- Needed: 3,000 a year, two in each toggle clamp.
- The roller runs along a flat steel track of 60 HRC and passes the toggle's side force into it.
- Datum: the axis of its pin, 13 mm above the track. The channel's opposite wall is 26.2 mm from the track.
- It turns on a bought, bronze-lined bush, 16 mm outside and 10 mm long, which is pressed into it.
- Sideways it sits between a link and a circlip that are 10.6 mm apart. The bush must not rub on either.
- Load: 4.5 kN while rolling the last few millimetres of each stroke, and 21.8 kN at rest when the closed clamp is forced.
- Travel 65 mm each way, in grease that is never renewed.

Contact pressure on the track governs. The diameter follows from the pin's height: 26 mm, which leaves 0.2 mm to the opposite wall, so the roller never touches both sides at once.

I use nearly all the width there is: 10.4 mm, with 0.1 mm free on each side. With 0.3 mm edges, 9.8 mm bears on the track. The peak line pressure is 0.418 × √(21,800 × 206,000 / (9.8 × 13)) = 2,480 MPa at rest, and about 1,130 MPa while rolling. That needs fully hard steel, so the ring is turned from 100Cr6 with grinding stock, hardened through and ground all over.

The bore is 16 mm for the pressed bush, which leaves a 5 mm wall. The roller is 0.4 mm wider than the bush, so the bush sits 0.2 mm below each face and the hard steel faces take the side contact. The broken edges keep the corners from digging into the track.

CAD program (FreeCAD, mm):

```python
"""Roller. Its bush is pressed in to 0.2 under each face."""

import FreeCAD as App
import Part
from FreeCAD import Vector

PIN_EDGE = 0.3
ROLLER_D = 26
ROLLER_W = 10.4
BUSH_OD = 16


def section(points):
    """Half a section through the z axis, from (diameter, z)."""
    corners = [Vector(d / 2, 0, z) for d, z in points]
    return Part.Face(Part.makePolygon(corners + corners[:1]))


def sleeve(inner, outer, length, edge=0.3):
    """Section of a plain ring on z = 0, with all edges broken."""
    return [(inner + 2 * edge, 0), (outer - 2 * edge, 0), (outer, edge), (outer, length - edge),
            (outer - 2 * edge, length), (inner + 2 * edge, length), (inner, length - edge), (inner, edge)]


roller = section(sleeve(BUSH_OD, ROLLER_D, ROLLER_W, PIN_EDGE)).revolve(Vector(0, 0, 0), Vector(0, 0, 1), 360)

result = roller
Part.show(result)
```
